Needed: 960 rollers a year to carry and guide the rubber band of a tracked robot. They run in pairs, one near each edge. Distances are from the track's middle plane.

- Each turns on one sealed bearing, 12 x 28 x 12 mm, from 56 to 68 mm, on a fixed axle.
- A collar 16.5 mm across stands inboard of the bearing. Outboard is a nut 18.6 mm across its corners, which a socket must reach.
- The band's lugs reach out to 39 mm; its edge is at 75 mm.
- The band's inner face runs 37 mm from the axle's centre.
- Up to 610 N radial, about 430 rpm, either way round.
- Grit between band and roller, mud, rain.
- The robot is close to its weight limit.

Weight and grit decide the material: 6061-T6, turned from a sawn slice and hard anodised. The same shape in steel would weigh nearly three times as much.

The roller is 74 mm across and 29 wide, from 41 to 70 mm out. That leaves 2 mm to the lugs and keeps it inside the band's edge. The bearing goes in from the inner side against a 2 mm lip, and a circlip in a 29.4 mm groove holds it. The seat is 27.98 mm for a light press and is masked from the anodising. The lip's opening is 23 mm, so the nut passes, and a slim socket too.

Both faces are dished 8 mm deep between hub and rim. What remains is a 13 mm web, a 4.5 mm rim under the band and 3 mm of wall round the bearing. Everything is lathe work, the dishes too, as they are plain rings about the axis.

The model, in CadQuery:

```python
"""Roller. z = 0 is its inner face, 41 mm from the track's middle plane; z points outboard."""

import cadquery as cq

LEAD_IN = 0.5
ROLLER_D = 74
WHEEL_W = 29
WHEEL_HUB_R, WHEEL_EYE, WHEEL_LIP = 17, 23, 2
ROLLER_RIM, ROLLER_DISH = 4.5, 8
WHEEL_BEARING = (12, 28, 12)  # 3001-2RS
WHEEL_CLIP = dict(t=1.2, lug=4.8, b=2.9, hole=2, groove=29.4, gap=5.4)  # DIN 472 28 x 1.2
WHEEL_SEAT_D, WHEEL_GROOVE_W = 27.98, 1.3  # N7; a lip and a circlip locate the bearing
BEARING_Z = WHEEL_W - WHEEL_LIP - WHEEL_BEARING[2]


def wheel_blank(d):
    """The tread, and a seat that holds the bearing between the lip and a circlip."""
    groove = (
        cq.Workplane("XY", origin=(0, 0, BEARING_Z - WHEEL_GROOVE_W))
        .circle(WHEEL_CLIP["groove"] / 2)
        .extrude(WHEEL_GROOVE_W)
    )
    return (
        cq.Workplane("XY")
        .circle(d / 2)
        .extrude(WHEEL_W)
        .edges("%CIRCLE")
        .chamfer(LEAD_IN)
        .faces("<Z")
        .workplane(origin=(0, 0, 0))
        .cboreHole(WHEEL_EYE, WHEEL_SEAT_D, WHEEL_W - WHEEL_LIP)
        .faces("<Z")
        .edges(cq.selectors.RadiusNthSelector(0))
        .chamfer(LEAD_IN)
        .cut(groove)
    )


dish = (
    cq.Workplane("XY")
    .circle(ROLLER_D / 2 - ROLLER_RIM)
    .circle(WHEEL_HUB_R)
    .extrude(ROLLER_DISH)
)

roller = (
    wheel_blank(ROLLER_D)
    .cut(dish)
    .cut(dish.translate((0, 0, WHEEL_W - ROLLER_DISH)))
)

result = roller
```
